A small bell crank is wanted for a robotic thumb. It takes a servo link's push and passes it to the rod that bends the thumb's tip.

Its pivot is the datum: a 2 mm pin, 14 mm long, that turns in a knuckle. The two levers share one plane. Measured from that plane, the knuckle's lugs leave room from -1.35 to +5.8 mm along the pin.

The input pin lies 11.2 mm from the pivot and the output pin 10.7 mm, 29 degrees apart. Both are 2 mm pins fixed in forks, each 6 mm wide with a 2.7 mm slot. The input fork folds in under the crank when the thumb is fully bent.

At stall in mid-travel the link pushes with about 20 N, and sideways with 16 N by estimate. Near the ends of travel both are higher. Indoor use, 50 a year.

The sideways push governs. At 11.2 mm it bends the crank with 16 x 11.2 = 180 N mm, while the forks allow a plate only 2.5 mm thick at the pins. So the plate is full between its two eyes, and a rib 3.25 mm high runs out from the hub and ends short of the forks. In mid-travel I estimate 36 MPa against the material's 48. A stall near the ends of travel pushes harder and may exceed that, so it has to be tested there.

Sintered PA12 suits this: it is tough, and the rib, the hub and the hollowed underside need no supports. The underside is drawn in so that the input fork can fold beneath it.

The hub is 5.2 mm in diameter and 6.95 mm long, which leaves 0.2 mm of end play between the lugs. It is drilled 2 mm and grips the pin. The eyes are drilled 2.05 mm and turn freely on theirs.

The model, in FreeCAD:

```python
"""Thumb rocker."""

import math

import FreeCAD as App
import Part
from FreeCAD import Vector

PIN_D = 2  # grooved pins of the linkage
PIN_PLAY = 0.05
LINK_PLAY = 0.1
LEAD_IN = 0.3
TIP_DRIVE_X = -1.3
LEVER_T = 2.5
EYE_R = 2.4
ROCKER_HUB_D = 5.2
ROCKER_WEB, ROCKER_TOE, ROCKER_RIB = (-5.6, -1.2, 1.3), (-7.2, -0.7, 0.8), 4.5  # centres and radii of its waist and of its rib's end between the two forks, and the rib's top
THUMB_ROCKER_IN, ROCKER_OUT = (11.2, -22), (10.7, 7)  # radius and angle
LUG_IN = 4.5


def sin(degrees):
    return math.sin(math.radians(degrees))


def cos(degrees):
    return math.cos(math.radians(degrees))


def boss(at, along, d, length):
    return Part.makeCylinder(d / 2, length, at, along)


def holes(listed):
    """Holes given as (mouth, direction, diameter, depth)."""
    return [boss(*hole) for hole in listed]


def bores(listed):
    """Drilled holes for pins and pivots, each with a lead-in."""
    lead_ins = [Part.makeCone(d / 2 + LEAD_IN, d / 2 - LEAD_IN, 2 * LEAD_IN, mouth, along) for mouth, along, d, _ in listed]
    return holes(listed) + lead_ins


def webbed(circles, x):
    """A plate between two x, its outline run counterclockwise around circles (y, z, radius) along their tangents."""
    normals = []
    for (y0, z0, r0), (y1, z1, r1) in zip(circles, circles[1:] + circles[:1]):
        heading, spread = math.atan2(z1 - z0, y1 - y0), math.acos((r0 - r1) / math.hypot(y1 - y0, z1 - z0))
        normals.append(heading - spread)

    corners = []
    for i, (y, z, r) in enumerate(circles):
        start = normals[i - 1]
        turn = (normals[i] - start) % (2 * math.pi)
        if turn < 1.5 * math.pi:
            angles = (start, start + turn / 2, start + turn)
        else:  # at a waist the two tangents meet in a sharp corner
            turn -= 2 * math.pi
            angles = (start + turn / 2,)
            r /= math.cos(turn / 2)
        corners.append([Vector(x[0], y + r * math.cos(a), z + r * math.sin(a)) for a in angles])

    edges = []
    for corner, following in zip(corners, corners[1:] + corners[:1]):
        if len(corner) == 3:
            edges.append(Part.Arc(*corner).toShape())
        edges.append(Part.LineSegment(corner[-1], following[0]).toShape())
    return Part.Face(Part.Wire(edges)).extrude(Vector(x[1] - x[0], 0, 0))


def lever(radius, angle):
    """A lever's end on the back of a digit, as (y, z)."""
    return -radius * cos(angle), radius * sin(angle)


X = Vector(1, 0, 0)
LEFT = Vector(-1, 0, 0)
ROD_FOOT = lever(*ROCKER_OUT)
BLADE = (-LEVER_T / 2, LEVER_T / 2)
ROCKER_HUB = LUG_IN - LINK_PLAY - TIP_DRIVE_X


def rocker_bores(pin):
    pivot = (Vector(ROCKER_HUB, 0, 0), LEFT, PIN_D, ROCKER_HUB - BLADE[0])
    return [pivot] + [(Vector(BLADE[1], *at), LEFT, PIN_D + PIN_PLAY, LEVER_T) for at in (pin, ROD_FOOT)]


pin = lever(*THUMB_ROCKER_IN)

core = (0, 0, ROCKER_HUB_D / 2 - 0.3)
blade = webbed([core, (*ROD_FOOT, EYE_R), (*pin, EYE_R), ROCKER_WEB], BLADE)
rib = webbed([core, ROCKER_TOE, ROCKER_WEB], (BLADE[1], ROCKER_RIB))
hub = boss(Vector(BLADE[0], 0, 0), X, ROCKER_HUB_D, ROCKER_HUB - BLADE[0])
rocker = blade.fuse([rib, hub]).removeSplitter()
rocker = rocker.cut(bores(rocker_bores(pin))).removeSplitter()

result = rocker
Part.show(result)
```
